Each battery of a forearm band passes its current through two terminals in a plastic floor 1 mm thick, with 3 mm holes. Outside, a bronze leaf spring, whose free end, unloaded, would stand 0.06 mm above the floor's underside, should be pressed back by about 0.65 mm and answers with 1.1 N. Inside, the cell's nickel tab lies 0.6 mm above the floor's upper face and is soldered on. The terminal is touched by sweaty fingers, rubs on the spring at every battery change and carries up to 5 A. Make it for 800 a year.

A small headed pin does this, turned from C360 brass, which cuts cleanly and takes solder. Gilding keeps the contact face from tarnishing in sweat.

The shank is 2.9 mm in diameter, leaving a 0.1 mm glue gap in the hole. It stands 0.6 mm out of the floor, which bends the spring by the amount asked. Its end is flat, with a 0.3 mm chamfer so that it slides onto the leaf as the battery comes down.

Inside, a head 4.3 mm in diameter and 0.6 mm thick rests on the floor. It sets how far the shank stands out, keeps the stud from dropping through, and brings its top level with the nickel tab, so the tab is soldered without bending. The spring's push inward is borne by the glue. So the studs are soldered to the tabs first, standing in a glass-epoxy plate drilled like the floor, and only then glued in: solder melts near 220 °C, the floor's PA12 near 180 °C, and a stud soldered in place would work loose.

The part in CadQuery (millimetres):

```python
"""Contact stud."""

import cadquery as cq

GLUE = 0.1
BATTERY_WALL = 1
CONTACT_D = 3
CONTACT_PROUD = 0.6  # bends its leaf by 0.65, with 1.1 N

r, top = (CONTACT_D - GLUE) / 2, BATTERY_WALL

result = (
    cq.Workplane("XY", origin=(0, 0, -CONTACT_PROUD))
    .circle(r)
    .extrude(CONTACT_PROUD + top)
    .faces("<Z")
    .chamfer(0.3)
    .union(cq.Workplane("XY", origin=(0, 0, top)).circle(r + 0.7).extrude(0.6))
)
```
